This part closes the front of a pump motor, holds its main bearing and carries the whole pump end; 1,500 a year, in damp, dusty sheds. Counting back from its front face, the bearing (62 x 16) lies from 10 to 26 and takes about 680 N sideways. Behind it a 94 retaining ring is pulled up by three M5 x 35 screws from the front, on a 39 radius. The motor frame starts at 65 with a 171 register and four M8 threads at 45° on a 97 radius, for bolts 14 deep. Windings reach forward to 42, between radii 52 and 76. To the front, NEMA 184JM asks for a 114.3 spigot that enters a recess 4.5 deep (open inside 92, which clears the heads of the M5 screws), and four 3/8-16 threads at 45° on a 149.2 circle, for screws that reach 13.4 in. The shaft passes at 30 diameter, with a circlip 1.5 thick just ahead of the bearing.

The bearing has to sit true to the stator, so the frame spigot (170.98) and the bearing seat (62.02) are turned in one chucking of a grey iron sand casting. The face and its 3.5 high spigot follow in the next.

Only the frame spigot may centre the shield. The M8 bolts therefore get holes of 10 and head seats of 15, wide enough that position errors in the holes never pull it aside.

The face is 10 thick between hub and rim, too thin for the 3/8-16 holes, which are drilled nearly 22 deep. A boss behind each one reaches back to 28 and keeps them blind, so no water gets in along a thread. The hub ends flush with the bearing at 26, where the retaining ring holds it against a 3.5 shoulder.

Four lugs stand out to the bolts, and the body between them stays slimmer. The shaft hole is 30.5, a narrow gap against dust.

The model, in CadQuery:

```python
"""Front shield."""

import math

import cadquery as cq

INCH = 25.4
EDGE = 0.5
SCREW_D = 3 / 8 * INCH
SCREW_PITCH = INCH / 16
THREADS = {4: (0.7, 3.3), 5: (0.8, 4.2), 8: (1.25, 6.8), 10: (1.5, 8.5), SCREW_D: (SCREW_PITCH, 8)}  # pitch, tap drill
CLEARANCE = {4: 4.5, 5: 5.5, 8: 9, SCREW_D: 10.5}
TAP_RUNOUT = 3  # pitches drilled beyond a blind thread
FACE_R = 83.5
PILOT_D, PILOT_PLAY, PILOT_H, FACE_BOLT_CIRCLE = 4.5 * INCH, 0.06, 3.5, 5.875 * INCH
FACE_TAP_L = 17
FRAME_FRONT = -65
BOLT_CIRCLE_R = 97
FRONT_BOLT_L = 25
BOLT_IN = 14
FRONT_BORE = 171
FRONT_BEARING = (30, 62, 16)  # 6206
BEARING_PLAY = 0.02
FRONT_SEAT_R = (FRONT_BEARING[1] + BEARING_PLAY) / 2
FRONT_BEARING_AT = -26
FRONT_BEARING_END = FRONT_BEARING_AT + FRONT_BEARING[2]
SHIELD_R, SHIELD_SHOULDER, SHIELD_NECK, LUG_R, LUG_L = 92.5, -27, -11, 10.5, 15
BOLT_BORE, BOLT_SEAT_D = 10, 15  # in the front lugs, ISO 273 coarse and DIN 974-1: the spigot alone centres the shield
SHIELD_SPIGOT_L = 6
SHIELD_IN_R = 80.5
SHAFT_HOLE_FRONT = 30.5
SHIELD_PLAY = 0.02  # H7/j6 in the frame: with the bearings' play the rotor is 4% of its air gap off centre
SHOULDER, SHOULDER_RELIEF = 3.5, 4  # ahead of the bearing's outer ring; the relief clears the inner ring and the circlip
RETAINER_D = 94
RETAINER_CIRCLE_R = 39
RETAINER_SCREW = (5, 35)


def outline(*corners):
    """A closed outline, a half section (r, z); a third number rounds that corner."""
    points = [corner[:2] for corner in corners]
    sketch = cq.Sketch().polygon([*points, points[0]])
    for u, v, radius in (corner for corner in corners if len(corner) == 3):
        sketch = sketch.vertices(cq.selectors.NearestToPointSelector((u, v, 0))).fillet(radius).reset()
    return sketch


def tapped_hole(places, d, depth):
    pitch, drill = THREADS[d]
    return (
        places.circle(drill / 2).extrude(-(depth + TAP_RUNOUT * pitch), combine=False)
        .union(places.circle(d / 2).extrude(-depth, combine=False))
    )


def at_lug_root(edge):
    """Where a lug's sides and top meet the shield's outer wall."""
    centre = edge.Center()
    return (
        SHIELD_R - 1.5 < math.hypot(centre.x, centre.y) < SHIELD_R + 1
        and FRAME_FRONT + 1 < centre.z < FRAME_FRONT + LUG_L + 0.1
    )


def front_shield_body():
    """Solid at its hub; the origin lies on the motor's face."""
    spigot, tip, pilot = (FRONT_BORE - SHIELD_PLAY) / 2, FRAME_FRONT - SHIELD_SPIGOT_L, (PILOT_D - PILOT_PLAY) / 2
    lugs = (
        cq.Workplane("XY", origin=(0, 0, FRAME_FRONT))
        .polarArray(BOLT_CIRCLE_R - 2.5, 45, 360, 4)
        .slot2D(5 + 2 * LUG_R, 2 * LUG_R)
        .extrude(LUG_L, taper=1.5)
        .faces(">Z").edges().fillet(2)
    )
    section = outline(
        (0, PILOT_H), (pilot - EDGE, PILOT_H), (pilot, PILOT_H - EDGE), (pilot, 0), (FACE_R, 0),
        (FACE_R + 0.5, SHIELD_NECK, 4), (SHIELD_R - 0.5, SHIELD_SHOULDER, 8), (SHIELD_R + 0.5, FRAME_FRONT),
        (spigot, FRAME_FRONT), (spigot, tip + EDGE), (spigot - EDGE, tip), (SHIELD_IN_R, tip),
        (SHIELD_IN_R - 1.5, SHIELD_SHOULDER, 10), (70, FRONT_BEARING_END, 5), (RETAINER_D / 2 + 1, FRONT_BEARING_END, 4),
        (RETAINER_D / 2, FRONT_BEARING_AT), (0, FRONT_BEARING_AT),
    )
    turned = cq.Workplane("XZ").placeSketch(section).revolve(360, (0, 0, 0), (0, 1, 0))
    shield = lugs.union(turned).edges().filter(at_lug_root).fillet(2)

    # bosses behind the face
    boss = cq.Solid.makeCone(9, 8, 23)
    bosses = (
        cq.Workplane("XY", origin=(0, 0, -5 - 23))
        .polarArray(FACE_BOLT_CIRCLE / 2, 45, 360, 4)
        .eachpoint(lambda loc: boss.moved(loc), True)
    )
    # flat pad on top
    pad = (
        cq.Workplane("XY", origin=(0, FACE_R - 1.5, SHIELD_SHOULDER))
        .placeSketch(cq.Sketch().rect(20, 11).vertices().fillet(2))
        .extrude(-SHIELD_SHOULDER - EDGE, taper=1.5)
    )
    return shield.union(bosses).union(pad)


face = cq.Workplane("XY")
pilot_face = cq.Workplane("XY", origin=(0, 0, PILOT_H))
bearing_seat = cq.Workplane("XY", origin=(0, 0, FRONT_BEARING_AT))

shield = (
    front_shield_body()
    .copyWorkplane(pilot_face)
    .hole(SHAFT_HOLE_FRONT)
    .cut(bearing_seat.circle(FRONT_SEAT_R).extrude(FRONT_BEARING[2], combine=False))
    .cut(bearing_seat.circle(FRONT_SEAT_R - SHOULDER).extrude(FRONT_BEARING[2] + SHOULDER_RELIEF, combine=False))
    .cut(tapped_hole(face.polarArray(FACE_BOLT_CIRCLE / 2, 45, 360, 4), SCREW_D, FACE_TAP_L))
    .copyWorkplane(face)
    .polarArray(BOLT_CIRCLE_R, 45, 360, 4)
    .cboreHole(BOLT_BORE, BOLT_SEAT_D, BOLT_IN - FRONT_BOLT_L - FRAME_FRONT)
    .copyWorkplane(pilot_face)
    .polarArray(RETAINER_CIRCLE_R, 90, 360, 3)
    .hole(CLEARANCE[RETAINER_SCREW[0]])
)

result = shield
```
